- Ties together the right foot of a small humanoid: two sole plates below, and the ankle roll servo's supports above.
- Datum: floor point under the ankle; x outward, y backward, z up.
- Soles: tops at z = 2.5, tapped M2 at x ±17, y -31 and -23 (toe), and at x ±16, y 28.5 and 36.5 (heel). Nothing joins them otherwise.
- Servo bracket on top, at z = 6.5: M2 screws from above at (-12, 7), (-12, 15) and (18, 21).
- Rear pivot post on top: M2 screws at x ±7, y 36.5.
- The ankle's front plate, y -21.3 to -19.3, swings down to z = 4.5 within 9 mm of the middle.
- Load on one foot: 17 N, 1.3 times the whole robot's weight of 13 N.
- Yearly need: five.

With the soles apart, this plate is the foot's spine. It is a shallow tray of 1 mm 5052-H32, laser-cut, with all four edges folded down. Each long lip, 1 x 3.8 mm, has 1 x 3.8³ / 12 = 4.6 mm⁴ of its own, as much as the whole 54 mm wide flat sheet, so the folds give stiffness that would otherwise need thicker metal.

The lips end at z = 2.7, just above the soles. Between sheet and soles are 3 mm, filled by spacers pressed into eight 3 mm holes.

One millimetre is too thin for an M2 thread. The servo bracket and post therefore screw into clinch nuts, in 4.2 mm holes; the nuts are 1.5 mm high and fit in the space below.

A slot of 28 x 3.6 mm lets the ankle's front plate dip in, with 0.8 mm in front and behind. It takes half the sheet's width there, and the side lips carry the load past it.

The part in FreeCAD (millimetres):

```python
"""Right foot plate. It is drawn as the left one, with x outward, and mirrored at the end: in the result, outward is -x."""

import FreeCAD as App
import Part
from FreeCAD import Vector

B = 2  # thickness of the ankle's front plate; M2 screws are tightened to 0.15 N m
S = 1.0  # thickness of this plate's sheet
BEND_S = 2 * S
NUT_HOLE = 4.2
SPACER_L = 3
SPACER_HOLE = 3
ANKLE_W = 22
ANKLE_HORN_Y = -19.3
PAD_T = 0.5
SOLE_T = 2
TRAY_X, TRAY_Y, TRAY_LIP = (-26, 28), (-37, 42), 3.8
TRAY_Z = PAD_T + SOLE_T + SPACER_L + S
TOE_SCREWS = [(x, y) for x in (-17, 17) for y in (-31, -23)]
HEEL_SCREWS = [(x, y) for x in (-16, 16) for y in (28.5, 36.5)]
FOOT_SCREWS = [(-12, 7), (-12, 15), (18, 21)]
POST_SCREWS = [(-7, 36.5), (7, 36.5)]
Z = Vector(0, 0, 1)


def side(x):
    """Sketches in (y, z); extrudes toward +x."""
    return App.Placement(Vector(x, 0, 0), App.Rotation(Vector(1, 1, 1), 120))


def front(y):
    """Sketches in (x, z); extrudes toward -y."""
    return App.Placement(Vector(0, y, 0), App.Rotation(Vector(1, 0, 0), 90))


def section(low, high, foot, top):
    """The section of bent sheet: a flat top with a lip down at each end."""
    a, b, bend = low + BEND_S, high - BEND_S, top - BEND_S

    def line(u0, v0, u1, v1):
        return Part.makeLine(Vector(u0, v0, 0), Vector(u1, v1, 0))

    edges = [
        line(high, foot, high, bend),
        Part.makeCircle(BEND_S, Vector(b, bend, 0), Z, 0, 90),
        line(b, top, a, top),
        Part.makeCircle(BEND_S, Vector(a, bend, 0), Z, 90, 180),
        line(low, bend, low, foot),
        line(low, foot, low + S, foot),
        line(low + S, foot, low + S, bend),
        Part.makeCircle(BEND_S - S, Vector(a, bend, 0), Z, 90, 180),
        line(a, top - S, b, top - S),
        Part.makeCircle(BEND_S - S, Vector(b, bend, 0), Z, 0, 90),
        line(high - S, bend, high - S, foot),
        line(high - S, foot, high, foot),
    ]
    return Part.Face(Part.Wire(edges))


def slot(center, length, width):
    r = width / 2
    dx = Vector(length / 2 - r, 0, 0)
    dy = Vector(0, r, 0)
    left, right = center - dx, center + dx
    edges = [
        Part.makeLine(left - dy, right - dy),
        Part.Arc(right - dy, right + Vector(r, 0, 0), right + dy).toShape(),
        Part.makeLine(right + dy, left + dy),
        Part.Arc(left + dy, left - Vector(r, 0, 0), left - dy).toShape(),
    ]
    return Part.Face(Part.Wire(edges))


def pierce(plate, z, depth, points, d):
    return plate.cut([Part.makeCylinder(d / 2, depth, Vector(x, y, z)) for x, y in points])


def make_left_foot_plate():
    (x0, x1), (y0, y1), foot, inset = TRAY_X, TRAY_Y, TRAY_Z - TRAY_LIP, BEND_S + S
    across = section(x0, x1, foot, TRAY_Z).extrude(Z * (y1 - y0 - 2 * inset))
    across.Placement = front(y1 - inset)
    along = section(y0, y1, foot, TRAY_Z).extrude(Z * (x1 - x0 - 2 * inset))
    along.Placement = side(x0 + inset)
    plate = across.fuse(along).removeSplitter()
    plate = pierce(plate, TRAY_Z - S, S, TOE_SCREWS + HEEL_SCREWS, SPACER_HOLE)
    plate = pierce(plate, TRAY_Z - S, S, FOOT_SCREWS + POST_SCREWS, NUT_HOLE)
    # the ankle bracket's corners dip in here
    dip = slot(Vector(0, ANKLE_HORN_Y - B / 2, TRAY_Z - S), ANKLE_W + 6, B + 1.6)
    return plate.cut(dip.extrude(Z * S)).removeSplitter()


piece = make_left_foot_plate()

result = piece.mirror(Vector(0, 0, 0), Vector(1, 0, 0))
Part.show(result)
```
